- Holds a 10 g camera under a drone's belly. The user slides it in from the front and pulls it off by hand, without tools.
- Datum: belly surface under the body's centre, z upwards, front towards −y.
- Camera: body 25 mm wide, y = −46 to −10 when home. Its top plate is a flange 28 mm wide and 1.1 mm thick, with its underside at z = −1.35.
- Belly: 1.35 mm pilots, 6.5 mm deep and open at the top, at (±18.6, −29); slots 3.4 mm long in x and 2.1 mm wide, centred on (±15.25, −47), free for use.
- Skid feet stand from x = ±17.8 outwards, between y = −34.8 and −41.2.
- It must survive rough pulls by beginners.
- Quantity: 50,000 a year.

Rails carry the flange, a stop ends its travel and springs keep it there; one ABS moulding does all three. The rails reach 1.25 mm under the flange on each side, and lead-ins 3 mm long guide it onto them. A 1.6 mm wall behind stops the camera with 0.25 mm of play.

In front of the screws each side wall runs on as a free arm, 1.6 mm thick and 2.8 mm high, with a barb at its end. The flange pushes each barb aside by 0.75 mm. Over about 15.8 mm of arm that is 3 × 1.6 × 0.75 / (2 × 15.8²) = 0.7 % strain, which ABS stands many times. The barbs are ramped both ways, 35° on the holding side, so a firm pull frees the camera.

A pin on each arm runs in its belly slot and stops it after 1.3 mm, before a rough hand can overbend it or press it against a skid foot.

The model, in FreeCAD:

```python
"""Camera holder. Origin on the belly under the body's centre: two rails, a back stop, and two spring arms, whose barbs are ramped both ways: a pull frees the camera."""

import math
import FreeCAD as App
import Part
from FreeCAD import Vector

WALL = 1.0
DRAFT = 1.0
BELLY_Z = 46
CLEAR_D = 1.9
SLIDE_PLAY = 0.25  # between mouldings that slide or hook into each other
CAMERA_Y = -28
CAMERA_L = 36
CAMERA_W = 25
LID_T = 1.1
LID_LAP = 1.5
CAMERA_Z = BELLY_Z - SLIDE_PLAY - LID_T
HOLDER_T, HOLDER_WALL, HOLDER_BARB, HOLDER_RAMP, HOLDER_SCREW = 2.8, 1.6, 1, 35, (18.6, -29)
STOP_PIN = (14.9, -47)
STOP_PIN_D = 1.5
RAIL_LEAD = (3, 0.95)


def tan(degrees):
    return math.tan(math.radians(degrees))


def post(d, z0, z1, at=(0, 0), draft=DRAFT):
    """A drafted boss or core pin, d across at its free end z1, growing towards its root z0."""
    high = abs(z1 - z0)
    base, axis = Vector(*at, z0), Vector(0, 0, 1 if z1 > z0 else -1)
    if draft:
        return Part.makeCone(d / 2 + high * tan(draft), d / 2, high, base, axis)
    return Part.makeCylinder(d / 2, high, base, axis)


HOLDER_BACK_Y = CAMERA_Y + CAMERA_L / 2 + SLIDE_PLAY

x0 = CAMERA_W / 2 + LID_LAP + SLIDE_PLAY
x1, front = x0 + HOLDER_WALL, CAMERA_Y - CAMERA_L / 2 + 0.2
crest = front - HOLDER_BARB / tan(HOLDER_RAMP)
(long, high), start, top = RAIL_LEAD, HOLDER_SCREW[1] - 2.6, CAMERA_Z - BELLY_Z

# The half at +x: back stop, spring arm and screw ear in one outline
screw_x, screw_y = HOLDER_SCREW
before_ear = [(0, HOLDER_BACK_Y), (x0, HOLDER_BACK_Y), (x0, front), (x0 - HOLDER_BARB, crest), (x0 - HOLDER_BARB, crest - 0.4), (x0 + 0.5, crest - 3), (x1, crest - 3),
              (x1, start), (screw_x, start)]
after_ear = [(screw_x, screw_y + 2.6), (x1, screw_y + 2.6), (x1, HOLDER_BACK_Y + HOLDER_WALL), (0, HOLDER_BACK_Y + HOLDER_WALL), (0, HOLDER_BACK_Y)]
ear = Part.Arc(Vector(screw_x, start, -HOLDER_T), Vector(screw_x + 2.6, screw_y, -HOLDER_T), Vector(screw_x, screw_y + 2.6, -HOLDER_T)).toShape()
outline = Part.Wire(
    Part.makePolygon([Vector(x, y, -HOLDER_T) for x, y in before_ear]).Edges
    + [ear]
    + Part.makePolygon([Vector(x, y, -HOLDER_T) for x, y in after_ear]).Edges
)
plan = Part.Face(outline).extrude(Vector(0, 0, HOLDER_T))
plan = plan.cut(Part.makeCylinder(CLEAR_D / 2, HOLDER_T + 2, Vector(screw_x, screw_y, -HOLDER_T - 1)))

profile = [(start, -HOLDER_T), (HOLDER_BACK_Y, -HOLDER_T), (HOLDER_BACK_Y, top), (start + long, top), (start, top - high), (start, -HOLDER_T)]
rail = Part.Face(Part.makePolygon([Vector(CAMERA_W / 2 + SLIDE_PLAY, y, z) for y, z in profile])).extrude(Vector(LID_LAP, 0, 0))

half = plan.multiFuse([rail, post(STOP_PIN_D - 0.1, 0, WALL + 0.4, STOP_PIN, 2)])
holder = half.fuse(half.mirror(Vector(0, 0, 0), Vector(1, 0, 0))).removeSplitter()

result = holder
Part.show(result)
```
